- Seals a moulded lid on the machined back of a robot's elbow; IP65, coolant spray.
- Common outline of lid and seat, from the joint axis in mm (across, up): a string round circles of radius 46 at (0, 38) and 12 at (±11, −40).
- The lid's wall is 2.8 thick. The seat's land is about 10 wide.
- Five metal sleeves, Ø6.2, pass through at (±28, 67), (±29, −3), (0, −46.5). They stop the lid 1.3 mm off the seat. Round each, the seat has a boss of Ø10.8 and the lid a wider one. The seat's boss at (29, −3) is cut away on its inner side, to 4.8 from its centre, to let a motor in.
- The lid is plastic and bends between its screws if the seal pushes hard.
- It is opened now and then for service.
- Needed: 800 a year.

The gap is fixed at 1.3 mm, and the lid can't press hard. A solid rubber would bow it between screws that stand up to 70 mm apart, so I take soft closed-cell foam. It is of nitrile rubber, since oil in the coolant would swell the common EPDM. At 2 mm free thickness it is squeezed by 35%, which also takes up some unevenness in the moulded rim.

The band is 4.5 mm wide, so it covers the lid's 2.8 mm wall with some to spare for placing it by eye.

The sleeves stand inside the band, and water could come in along them. Each gets an ear of 6 mm radius with a 6.2 mm hole, so foam closes round the sleeve. Toward the outer edge the foam is narrowest at the lowest screw, where 2.4 mm lie beside the hole. Toward the inside, only the foam on the seat's boss is squeezed: 5.4 − 3.1 = 2.3 mm, and at (29, −3), where the boss is cut away, 4.8 − 3.1 = 1.7 mm. That is the seal's narrowest place.

The shape is flat with one thickness, cut from sheet on a steel-rule die.

The model, in CadQuery:

```python
"""Elbow gasket."""

import math
import cadquery as cq

J4_RISE = 38  # from the joint axis up to the centre of the outline's large circle
FOAM, FOAM_SQUEEZED = 2, 1.3  # closed-cell foam, under covers and plates
COVER_SEAT = 4
LIMITER = (4.8, 6.2, COVER_SEAT + FOAM_SQUEEZED)  # bore (ISO 273 coarse), outside, length under its head: a screw clamps this sleeve, which sets the foam's squeeze
ELBOW_RIM = [(0, J4_RISE, 46), (-11, -40, 12), (11, -40, 12)]


def inset(circles, by):
    return [(u, v, r - by) for u, v, r in circles]


def string(circles):
    """Start, middle and end of each arc of a string drawn counter-clockwise round the circles."""
    leaves = [math.atan2(b[1] - a[1], b[0] - a[0]) - math.acos((a[2] - b[2]) / math.dist(a[:2], b[:2])) for a, b in zip(circles, circles[1:] + circles[:1])]
    arcs = []
    for (u, v, r), start, end in zip(circles, leaves[-1:] + leaves[:-1], leaves):
        sweep = (end - start) % math.tau if r > 0 else -((start - end) % math.tau)
        arcs.append([(u + r * math.cos(start + sweep * t), v + r * math.sin(start + sweep * t)) for t in (0, 0.5, 1)])
    return arcs


def outline(circles):
    arcs = string(circles)
    path = cq.Workplane("XY").moveTo(*arcs[-1][2])
    for start, middle, end in arcs:
        path = path.lineTo(*start).threePointArc(middle, end)
    return path.close()


rim = ELBOW_RIM
band = 4.5
screws = [(-28, 67), (-29, -3), (0, -46.5), (29, -3), (28, 67)]
ear = 6
hole = LIMITER[1]
thickness = FOAM

ears = cq.Workplane("XY").pushPoints(screws).circle(ear).extrude(thickness)
opening = outline(inset(rim, band)).extrude(thickness).cut(ears)

result = (
    outline(rim)
    .extrude(thickness)
    .cut(opening)
    .pushPoints(screws)
    .circle(hole / 2)
    .cutBlind(thickness)
)
```
